Road shocks of 25 g must not tear 31.7 kg of cells loose from their thin steel case; four M6 bolts hold them down, two on each of two supports, so each bolt passes on 31.7 × 25 × 9.81/4 = 1.9 kN. Measured from a datum on the case floor, on the bolt line and midway between the long walls, the bolts stand at y 90 and −80, their end plates seat at z 15.5, and the bolts reach 14 mm below that seat. The walls' inner faces are at y ±186.5 and meet the floor in 1.5 mm radii, the wrapped cells begin 13.5 mm to one side of the bolt line with a 0.5 mm film standing in between, and 44,000 supports are needed a year.

The floor alone is thin sheet, so the bolts' load has to reach the walls. I use a channel of 3 mm steel DC01, open side down. Welded along the floor it becomes a closed box, and fillets at both ends lead the load into the long walls.

At 44,000 a year a progressive die pays: it draws and taps both M6 collars, which give 5.6 mm of thread in 3 mm sheet, and bends the legs. The rail is powder coated with the case.

It is 15.5 mm high, so the bolts' tips stay 1.5 mm above the floor. A width of 24.5 mm leaves 13.5 − 12.25 = 1.25 mm beside the cells, enough for the 0.5 mm film.

The length of 372.4 mm leaves 0.3 mm at each wall for fitting and welding. The lower corners are chamfered by 2 mm, because square ones would stand on the case's bend radii.

CAD program (CadQuery, mm):

```python
"""Cross rail. Welded to the floor, which closes it to a box, and to both long walls, into which it leads the cell block's load. Its corners clear the tray's bends."""

import cadquery as cq

DEPTH = 390
Y_OUT = DEPTH / 2
T, RAIL_T, RELIEF, SEAM = 1.5, 3, 2, 0.3
COLLAR_D, COLLAR_H = 6, 2.6  # as high as the hole's metal gives
FASCIA_D = 14
Y_FRONT = FASCIA_D - Y_OUT
BLOCK_Y = 12
ROW_Y = 85
RAIL_W, RAIL_H, RAIL_L, RAIL_R = 24.5, 15.5, Y_OUT - Y_FRONT - 2 * (T + SEAM), 1.5
RAIL_Y = (Y_FRONT + Y_OUT) / 2


def channel(length, high, middle=0):
    inside = (
        cq.Workplane("XY")
        .box(RAIL_W - 2 * RAIL_T, length, high - RAIL_T, centered=(True, True, False))
        .edges("|Y and >Z")
        .fillet(RAIL_R)
    )
    body = (
        cq.Workplane("XY")
        .box(RAIL_W, length, high, centered=(True, True, False))
        .edges("|Y and >Z")
        .fillet(RAIL_R + RAIL_T)
        .cut(inside)
    )

    # Tapped holes, their collars drawn out below the sheet
    places = cq.Workplane("XY", origin=(0, middle, high - RAIL_T - COLLAR_H)).rarray(1, 2 * ROW_Y, 1, 2)
    collars = places.circle((COLLAR_D + RAIL_T) / 2).extrude(COLLAR_H)
    holes = places.circle(COLLAR_D / 2).extrude(COLLAR_H + RAIL_T)
    return body.union(collars).cut(holes)


rail = channel(RAIL_L, RAIL_H, BLOCK_Y - RAIL_Y).edges("|X and <Z").chamfer(RELIEF)

result = rail
```
